- Carries two motor control boards on the outside of a leg bar.
- Datum: the bar's middle line, 126.5 mm below the hip axis; y up, z outboard.
- Bar: four M3 threads at x ±26.5, y 16.5 and −43.5, on a face at z 3. A sliding bar, 35 mm wide, moves between them up to z 9.
- Boards: two, 60 × 68 × 1.6 mm, holes on 53 × 61 mm, held by 2.9 × 9.5 mm tapping screws. Plugs stand 17.5 mm above them.
- Room along the leg: y 75 down to −92.
- Cables: two, 5.5 and 6 mm thick, leave at the lower end; others come up beside the bar with plugs up to 24.6 × 7.4 mm.
- A screwed lid closes the box.
- Indoors, light knocks. 60 a year.

The boards go end to end with 2 mm between them, which makes the box 147 mm long. It is 84 mm wide, so a cable lane of about 10 mm remains on each side.

I have it sintered in PA12, because posts, skirt and slots then come in one piece without tooling. Walls and floor are 1.5 mm. The floor lies at z 10, 1 mm above the sliding bar, and four legs reach down to the threads.

The board posts run 2.5 mm through the floor. That gives them 8.5 mm of length; the screws need 7.9 mm, and posts standing on the floor's underside would have only 6 mm.

A 12 × 38 mm slot on each side lets plugs through. The end ports lie on the lid's seam at z 36, so finished cables are laid in and not threaded. A skirt down to z −2 covers the outboard part of the bar's edges.

The part in build123d (millimetres):

```python
"""Thigh tray."""

from typing import NamedTuple
from build123d import *

LUG_W = 45
CORNER = 3.5
BOSS_D = 8
PILOT_D = 2.3
THIGH_FLANGE_Z = 3
TRAY_EAR_X = 26.5
THIGH_EARS = (-110, -170)
BOX_W = 84
BOX_CORNER = 10
BOX_WALL = 1.5
THIGH_BOX_L = 147
THIGH_BOX_Y = -126.5
SKIRT_Z = -2
FLOOR_Z = 10
BOARD_Z = 16
SEAM_Z = 36
LID_SCREW_IN = 6.5
GROMMET_D = 9
THIGH_BOARDS = (35, -35)  # hip and knee board
THIGH_PORT_X = 22
PIN_FOOT = 7.5
BOARD_HOLE_IN = 3.5
DRIVE_BOARD = (60, 68)
THIGH_SLOT = (12, 22, 60)
CLEAR = {3: 3.4, 4: 4.5, 5: 5.5, 6: 6.6}
PITCH = {3: 0.5, 4: 0.7, 5: 0.8, 6: 1, 8: 1.25}
UP = (0, 0, 1)
LOW = (Align.CENTER, Align.CENTER, Align.MIN)


def at_height(points, z):
    return [(x, y, z) for x, y in points]


class Holes(NamedTuple):
    """Like holes. kind: plain, tap or ream; sink: the diameter of a countersink."""
    mouths: list
    along: tuple
    d: float
    depth: float
    kind: str = "plain"
    blind: bool = False
    sink: float = 0
    fine: float = 0

    @property
    def pitch(self):
        return self.fine or PITCH[self.d]

    @property
    def drilled(self):
        """Diameter and depth of the drill that comes first."""
        if self.kind == "tap":
            return self.d - self.pitch, self.depth + 2 * self.pitch * self.blind
        return (round(self.d - 0.2, 1) if self.kind == "ream" else self.d), self.depth


def drill(*patterns):
    for holes in patterns:
        with Locations(*[Plane(mouth, z_dir=holes.along) for mouth in holes.mouths]):
            Cylinder(holes.d / 2, holes.depth, align=LOW, mode=Mode.SUBTRACT)
            if holes.blind and holes.kind == "tap":
                Cylinder(holes.drilled[0] / 2, holes.drilled[1], align=LOW, mode=Mode.SUBTRACT)
            elif holes.blind:
                with Locations((0, 0, holes.depth)):
                    Cone(holes.drilled[0] / 2, 0, 0.3 * holes.drilled[0], align=LOW, mode=Mode.SUBTRACT)
            if holes.sink:
                Cone(holes.sink / 2, holes.d / 2, (holes.sink - holes.d) / 2, align=LOW, mode=Mode.SUBTRACT)


def layer(sketch, z0, z1, mode=Mode.ADD):
    extrude(Plane.XY.offset(z0) * sketch, z1 - z0, dir=UP, mode=mode)


def discs(points, d, z0, z1, mode=Mode.ADD):
    with Locations(*at_height(points, z0)):
        Cylinder(d / 2, z1 - z0, align=LOW, mode=mode)


def panel(x0, x1, y0, y1, r=0):
    with BuildSketch() as sketch:
        with Locations(((x0 + x1) / 2, (y0 + y1) / 2)):
            RectangleRounded(abs(x1 - x0), abs(y1 - y0), r) if r else Rectangle(abs(x1 - x0), abs(y1 - y0))
    return sketch.sketch


def strip(width, y0, y1, r=0, x=0):
    return panel(x - width / 2, x + width / 2, y0, y1, r)


def ear_points(ears, x=0):
    return [(x + s * TRAY_EAR_X, y) for y in ears for s in (-1, 1)]


def board_points(size, y=0):
    return [(a * (size[0] / 2 - BOARD_HOLE_IN), y + b * (size[1] / 2 - BOARD_HOLE_IN)) for a in (-1, 1) for b in (-1, 1)]


def lid_points(length):
    return [(a * (BOX_W / 2 - LID_SCREW_IN), b * (length / 2 - LID_SCREW_IN)) for a in (-1, 1) for b in (-1, 1)]


def box_outline(length, inset=0):
    return strip(BOX_W - 2 * inset, inset - length / 2, length / 2 - inset, BOX_CORNER - inset)


def port_holes(ports):
    return [Holes([mouth], (-out[0], -out[1], 0), GROMMET_D, 2 * BOX_WALL) for mouth, out in ports]


THIGH_TRAY_EARS = [(x, y - THIGH_BOX_Y) for x, y in ear_points(THIGH_EARS)]
THIGH_PORTS = [((s * THIGH_PORT_X, -THIGH_BOX_L / 2, SEAM_Z), (0, -1, 0)) for s in (-1, 1)]
length = THIGH_BOX_L
boards = THIGH_BOARDS
ears = THIGH_TRAY_EARS
foot = THIGH_FLANGE_Z
slot = THIGH_SLOT
ports = THIGH_PORTS

floor = FLOOR_Z + BOX_WALL
pins = [p for y in boards for p in board_points(DRIVE_BOARD, y)]
with BuildPart() as part:
    layer(box_outline(length), SKIRT_Z, SEAM_Z)
    layer(box_outline(length, BOX_WALL), SKIRT_Z, SEAM_Z, Mode.SUBTRACT)
    layer(strip(LUG_W + 9, -length, length), SKIRT_Z, FLOOR_Z, Mode.SUBTRACT)
    layer(box_outline(length), FLOOR_Z, floor)
    discs(ears, BOSS_D, foot, floor)
    discs(pins, BOSS_D - 1, PIN_FOOT, BOARD_Z)
    discs(lid_points(length), BOSS_D, FLOOR_Z, SEAM_Z)
    discs(ears, CLEAR[3], foot, floor, Mode.SUBTRACT)
    discs(pins + lid_points(length), PILOT_D, PIN_FOOT, SEAM_Z, Mode.SUBTRACT)
    for s in (-1, 1):
        layer(strip(*slot, CORNER, s * (BOX_W / 2 - BOX_WALL - 0.3 - slot[0] / 2)), FLOOR_Z, floor, Mode.SUBTRACT)
    drill(*port_holes(ports))

result = part.part
```
